We need the lower half of a disinfection robot's skin, 200 a year. Datum: floor and robot centre, front toward −y.
- It meets the upper half at z = 325, where the plan is 500 × 630 mm with 125 mm corners. The skirt ends at z = 60.
- Removable side panels fill openings with corners (y, z) at (−222, 40), (−161, 191), (232, 212), (250, 257), (276, 257), (276, 40), radii 0, 62, 30, 12, 12, 0. Seams are 1 mm.
- Three light strips, 16 mm high, straddle z = 325: one across the front and 82° round both corners, and one per side from y = −178 to 15° round the rear corner.
- Four sensors need 39 mm holes with 44 mm mouths, square to the corners: front z = 142, 21° outward; rear z = 265, 30° outward.
- A safety edge is bonded across the tail; its 3 mm lead enters at rear centre, z = 215.

A 150 N push on the upper half passes through: bands bonded behind both halves, from z = 295 to 341, bring it in, and eight blocks bonded inside this half pass it to the frame. It is wiped daily.

A large curved shell at 200 a year suits vacuum forming: one simple tool, where an injection mould would cost far too much. I take flame-retardant ABS, 3 mm thick once formed, and painted against daily wiping.

The waist is the widest section and the mouth of a hollow tool. The walls draw in by 1° going down, and below z = 110 they tuck under on a 130 mm radius, so the cooling shell shrinks away from the tool and lifts out. The sheet over the mouth, 0.30 m², stretches to 0.81 m² of walls and floor (the floor is cut away later). That is 2.7 times, so the sheet must start at 8 mm to leave 3 mm on average. A plug pushes it down first, or the lower corners would come out much thinner.

Everything else is routed or drilled afterwards. The side openings are cut 0.5 mm outside the given line, which leaves the panels the other half of the seam. They run out through the skirt, so the panels can come off downward. Each light slot takes 8 mm from the top edge; the upper half gives the rest. The sensor holes have 45° mouths, from 44 to 39 mm. A 6 mm hole passes the rear lead.

The part in FreeCAD (millimetres):

```python
"""Lower shell."""

import math
import FreeCAD as App
import Part
from FreeCAD import Vector

WALL = 3  # formed shells
WIDTH, LENGTH, CORNER = 500, 630, 125
CORNER_X, CORNER_Y = WIDTH / 2 - CORNER, LENGTH / 2 - CORNER
SKIRT_Z = 60
WAIST_Z = 325
SEAM_GAP = 1
LOW_DRAFT, HIGH_DRAFT = 1, 2  # both halves are formed in hollow tools, and shrink away from them
TUCK_Z, TUCK_R = 110, 130
PANEL_LINE = [(-222, SKIRT_Z - 20, 0), (-161, 191, 62), (232, 212, 30), (250, 257, 12), (276, 257, 12), (276, SKIRT_Z - 20, 0)]  # y, z, radius
STRIP_H = 16
FRONT_STRIP_ARC, SIDE_STRIP_Y, SIDE_STRIP_ARC = 82, -178, 15
SONAR_Z = 142
SONAR_ANGLE = 21
SONAR_HOLE = 39
SONAR_RECESS = 44
REAR_SONAR_Z, REAR_SONAR_ANGLE = 265, 30
EDGE_Z = 215
EDGE_HOLE = 6
ORIGIN = Vector(0, 0, 0)
ACROSS = Vector(1, 0, 0)
UP = Vector(0, 0, 1)
SIDES = (1, -1)  # left, right


def sin(angle):
    return math.sin(math.radians(angle))


def cos(angle):
    return math.cos(math.radians(angle))


def tan(angle):
    return math.tan(math.radians(angle))


def outline(corners):
    """A face in the YZ plane from corners (y, z, radius)."""
    points = [Vector(0, y, z) for y, z, _ in corners]
    bends = []
    for i, p in enumerate(points):
        radius = corners[i][2]
        back = (points[i - 1] - p).normalize()
        ahead = (points[(i + 1) % len(points)] - p).normalize()
        half = back.getAngle(ahead) / 2
        start = p + back * (radius / math.tan(half))
        mid = p + (back + ahead).normalize() * (radius / math.sin(half) - radius)
        end = p + ahead * (radius / math.tan(half))
        bends.append((start, mid, end))
    edges = []
    for i, bend in enumerate(bends):
        edges.append(Part.makeLine(bends[i - 1][2], bend[0]))
        if corners[i][2]:
            edges.append(Part.Arc(*bend).toShape())
    return Part.Face(Part.Wire(edges))


def turned(profile):
    """A solid of revolution about z from corners (radius, z)."""
    points = [Vector(r, 0, z) for r, z in profile]
    return Part.Face(Part.makePolygon(points + points[:1])).revolve(ORIGIN, UP, 360)


def rounded_box(half, dx, dy):
    """A profile (distance from the corner's axis, z) carried round a rectangle with corners at dx, dy."""
    heights = [v.Z for v in half.Vertexes]
    box = Part.makeBox(2 * dx, 2 * dy, max(heights) - min(heights), Vector(-dx, -dy, min(heights)))
    parts = []
    for sx, sy, turn in ((1, 1, 0), (-1, 1, 90), (-1, -1, 180), (1, -1, 270)):
        corner = Vector(sx * dx, sy * dy, 0)
        face = half.rotated(ORIGIN, UP, turn).translated(corner)
        parts.append(face.revolve(corner, UP, 90))
        parts.append(face.extrude(Vector(sin(turn), -cos(turn), 0) * (2 * (dx if turn % 180 else dy))))
    return box.multiFuse(parts).removeSplitter()


def body_radius(z, inset=0):
    """Corner radius of the body at height z, above the tuck."""
    return CORNER - inset - abs(z - WAIST_Z) * tan(HIGH_DRAFT if z > WAIST_Z else LOW_DRAFT)


def lower_body(inset, bottom=SKIRT_Z, top=WAIST_Z):
    cx, cz = body_radius(TUCK_Z) - TUCK_R * cos(LOW_DRAFT), TUCK_Z + TUCK_R * sin(LOW_DRAFT)
    r = TUCK_R - inset
    knee = Vector(cx + r * cos(LOW_DRAFT), 0, cz - r * sin(LOW_DRAFT))
    hem = Vector(cx + math.sqrt(r * r - (cz - bottom) ** 2), 0, bottom)
    middle = (LOW_DRAFT + math.degrees(math.asin((cz - bottom) / r))) / 2
    tuck = Part.Arc(hem, Vector(cx + r * cos(middle), 0, cz - r * sin(middle)), knee).toShape()
    rim = Vector(knee.x + (top - knee.z) * tan(LOW_DRAFT), 0, top)
    lines = Part.makePolygon([knee, rim, Vector(0, 0, top), Vector(0, 0, bottom), hem])
    half = Part.Face(Part.Wire([tuck] + lines.Edges))
    return rounded_box(half, CORNER_X, CORNER_Y)


def panel_outline(grow):
    """The side panel from the side (y, z)."""
    return outline(PANEL_LINE).makeOffset2D(grow)


def light_run(side, radius):
    """A line along a light strip as a list of edges, and its two ends: the front one (side 0) or the left one."""
    def on_corner(sx, sy, angle):
        return Vector(sx * (CORNER_X + radius * cos(angle)), sy * (CORNER_Y + radius * sin(angle)), 0)

    if side == 0:
        end, mid = 90 - FRONT_STRIP_ARC, 90 - FRONT_STRIP_ARC / 2
        left, right = ([on_corner(sx, -1, a) for a in (end, mid, 90)] for sx in SIDES)
        edges = [Part.Arc(*left).toShape(), Part.makeLine(left[2], right[2]), Part.Arc(*right[::-1]).toShape()]
        return edges, left[0], right[0]
    rear = [on_corner(1, 1, a) for a in (0, SIDE_STRIP_ARC / 2, SIDE_STRIP_ARC)]
    front = Vector(CORNER_X + radius, SIDE_STRIP_Y, 0)
    return [Part.makeLine(front, rear[0]), Part.Arc(*rear).toShape()], front, rear[2]


def light_bar(side, inset, thickness, height):
    """A bar with round ends along the waist, about z = 0; its back lies `inset` inside the body's face."""
    back, back_start, back_end = light_run(side, CORNER - inset)
    front, front_start, front_end = light_run(side, CORNER - inset + thickness)
    first, last = Part.makeLine(front_start, back_start), Part.makeLine(back_end, front_end)
    face = Part.Face(Part.Wire(back + [last] + front[::-1] + [first]))
    bar = face.translated(Vector(0, 0, -height / 2)).extrude(Vector(0, 0, height))
    # only the level edges of the two ends are as long as the bar is thick
    ends = [e for e in bar.Edges if abs(e.Length - thickness) < 1e-4]
    return bar.makeFillet(height / 2 - 0.05, ends)


SIDE_LIGHTS = [App.Placement(Vector(0, 0, WAIST_Z), App.Rotation(Vector(0, 1, 0), turn)) for turn in (0, 180)]


def light_slots():
    depth = WALL + 3
    front = light_bar(0, depth - 1.5, depth, STRIP_H).translated(Vector(0, 0, WAIST_Z))
    side = light_bar(1, depth - 1.5, depth, STRIP_H)
    return [front] + [side.transformed(place.toMatrix()) for place in SIDE_LIGHTS]


def on_wall(turn, along, z):
    """A place on a flat of the body, z outward and y up; turn 0 is the front, 90 the left side."""
    reach = (CORNER_X if turn % 180 else CORNER_Y) + body_radius(z)
    slope = -HIGH_DRAFT if z > WAIST_Z else LOW_DRAFT
    return (App.Placement(ORIGIN, App.Rotation(UP, turn))
            * App.Placement(Vector(along, -reach, z), App.Rotation(ACROSS, 90 + slope)))


SONAR_PLACES = [App.Placement(ORIGIN, App.Rotation(UP, turn))
                * App.Placement(Vector(s * CORNER_X, -CORNER_Y, z), App.Rotation(UP, s * angle))
                * App.Placement(Vector(0, -body_radius(z), 0), App.Rotation(ACROSS, 90 + LOW_DRAFT))
                for turn, z, angle in ((0, SONAR_Z, SONAR_ANGLE), (180, REAR_SONAR_Z, REAR_SONAR_ANGLE)) for s in SIDES]
EDGE_PLACE = on_wall(180, 0, EDGE_Z)


def recess(hole, mouth):
    """A countersunk hole through the wall, below z = 0."""
    return turned([(0, 1), (mouth / 2 + 1, 1), (hole / 2, (hole - mouth) / 2), (hole / 2, -3 * WALL), (0, -3 * WALL)])


shell = lower_body(0).cut(lower_body(WALL))
panel = panel_outline(SEAM_GAP / 2).translated(Vector(-WIDTH, 0, 0))
shell = shell.cut(panel.extrude(Vector(2 * WIDTH, 0, 0)))
for slot in light_slots():
    shell = shell.cut(slot)
for place in SONAR_PLACES:
    shell = shell.cut(recess(SONAR_HOLE, SONAR_RECESS).transformed(place.toMatrix()))
# for the safety edge's lead
lead = Part.makeCylinder(EDGE_HOLE / 2, 4 * WALL, Vector(0, 0, -2 * WALL))
shell = shell.cut(lead.transformed(EDGE_PLACE.toMatrix()))

result = shell.removeSplitter()
Part.show(result)
```
